A small DC motor in a battery toy drives a face gear whose axis is square to the motor's. Design the toothed piece on the motor's shaft. Distances are from the motor's front face.

- Shaft: 2 mm steel, knurled, 9 mm long. The motor's bearing boss takes up the first 1.6 mm.
- Face gear: 36 teeth, module 0.5, pressure angle 20°, cut for a mate of 8 teeth with a profile shift of +0.4. Its teeth lie 3.9 to 5.1 mm from the motor's face, and their roots 2.8 mm from the shaft's axis.
- The face gear carries a small pinion, whose teeth turn 11 mm from the motor's face.
- Speed 6,700 rpm; 2.3 mN m at stall.
- It must run quietly with a little grease, never slip on the shaft, and need no measuring when fitted.
- 200,000 a year.

The mating gear fixes the teeth: eight, module 0.5, shifted by +0.4. At stall the tooth force is 2.3/2 = 1.2 N, so strength is no problem. Grip and noise matter more. Acetal runs quietly against plastic and is injection moulded with teeth and bore in one core.

The bore is 1.95 mm on the 2 mm knurled shaft. Round it the tooth roots leave only 0.6 mm, so a plain hub, 3.8 mm across, continues past the teeth and adds grip with a wall of 0.9 mm.

The toothed part is 4 mm long and covers the face gear's 1.2 mm with room on both sides. The bore ends in a floor. The pinion is pressed on until the shaft meets it, which sets the position without a gauge and leaves 0.6 mm to the motor's boss. A 1 mm hole in the floor lets air out. The hub ends 9.9 mm from the motor, clear of the face gear's own pinion.

The part in CadQuery (millimetres):

```python
"""Motor pinion. It is pressed on until the motor's shaft meets the floor of its bore, which has a vent.

Drawn about z, which points to the motor. z = 0 is the teeth's far end, 6.2 mm from the motor's front face.
MOTOR_Z, PINION_TOP and the gears' axes are places in the toy.
"""

import math
import cadquery as cq

DRAFT = 1
MODULE = 0.5
PRESSURE_ANGLE = 20
BACKLASH = 0.1
MOTOR_TEETH = 8
FIRST_CROWN_TEETH = 36
PINION_TEETH = 9
SECOND_TEETH = 41
CLUTCH_TEETH = 45
CAM_PINION_TEETH = 10
SECOND_ANGLE = 81.5
FIRST_ANGLE = 147
SPIN_AT = (0, 56)
PINION_BORE_D = 1.95
MOTOR_SHAFT_L = 9
MOTOR_Z = 90


def toward(start, distance, angle):
    return start[0] + distance * math.cos(math.radians(angle)), start[1] + distance * math.sin(math.radians(angle))


def pitch_r(teeth, module=MODULE):
    return module * teeth / 2


SECOND_AT = toward(SPIN_AT, pitch_r(PINION_TEETH + CLUTCH_TEETH), SECOND_ANGLE)
FIRST_AT = toward(SECOND_AT, pitch_r(PINION_TEETH + SECOND_TEETH), FIRST_ANGLE)


def turned(profile):
    """A body of revolution about z, from (radius, height) points."""
    return cq.Workplane("XZ").polyline(profile).close().revolve(360, (0, 0), (0, 1))


def tooth_angle(teeth, shift, r, module):
    """Half the angle that an involute tooth spans at the radius r, in radians."""
    pressure = math.radians(PRESSURE_ANGLE)
    roll = math.acos(min(pitch_r(teeth, module) * math.cos(pressure) / r, 1))
    play = BACKLASH * (0.4 if shift > 0 else 1.2) / module
    return (math.pi / 2 + 2 * shift * math.tan(pressure) - play) / teeth + math.tan(pressure) - pressure - math.tan(roll) + roll


def teeth_ring(teeth, shift, start, end, phase=0, module=MODULE):
    """A spur gear between two heights, with a tooth on the angle phase."""
    tip = pitch_r(teeth, module) + module * (shift + (0.9 if teeth > CAM_PINION_TEETH else teeth / 12))
    root = pitch_r(teeth, module) + module * (shift - 1.25)
    base = max(pitch_r(teeth, module) * math.cos(math.radians(PRESSURE_ANGLE)), root)
    radii = [root, (base + tip) / 2 if base - root < 0.15 else base + 0.2, tip]

    def flank(way, k):
        return [toward((0, 0), r, phase + k * 360 / teeth + way * math.degrees(tooth_angle(teeth, shift, r, module))) for r in radii]

    ring = cq.Workplane("XY", origin=(0, 0, start))
    for k in range(teeth):
        rising, falling = flank(-1, k), flank(1, k)[::-1]
        ring = ring.lineTo(*rising[0]) if k else ring.moveTo(*rising[0])
        ring = ring.threePointArc(*rising[1:]).lineTo(*falling[0]).threePointArc(*falling[1:])
    return ring.close().extrude(end - start)


MOTOR_SHIFT = 0.4

PINION_W, PINION_HUB_D = 4, 3.8
PINION_TOP = FIRST_AT[1] + pitch_r(FIRST_CROWN_TEETH) + 2.6
PINION_FLOOR = MOTOR_Z - MOTOR_SHAFT_L - PINION_TOP + PINION_W

# The hub narrows away from the teeth
hub_start, hub_end = 0.1, PINION_FLOOR - 0.9
hub_r = PINION_HUB_D / 2
hub_end_r = hub_r - (hub_start - hub_end) * math.tan(math.radians(DRAFT))
hub = turned([(0, hub_end), (hub_end_r, hub_end), (hub_r, hub_start), (0, hub_start)])

# A straight bore, with a lead-in at its mouth
bore_r = PINION_BORE_D / 2
bore = turned([
    (0, PINION_FLOOR),
    (bore_r, PINION_FLOOR),
    (bore_r, PINION_W - 0.3),
    (bore_r + 0.4, PINION_W + 0.1),
    (0, PINION_W + 0.1),
])

pinion = (
    teeth_ring(MOTOR_TEETH, MOTOR_SHIFT, 0, PINION_W)
    .union(hub)
    .cut(bore)
    .faces("<Z").workplane(origin=(0, 0, 0)).hole(1)  # the vent
)

result = pinion
```
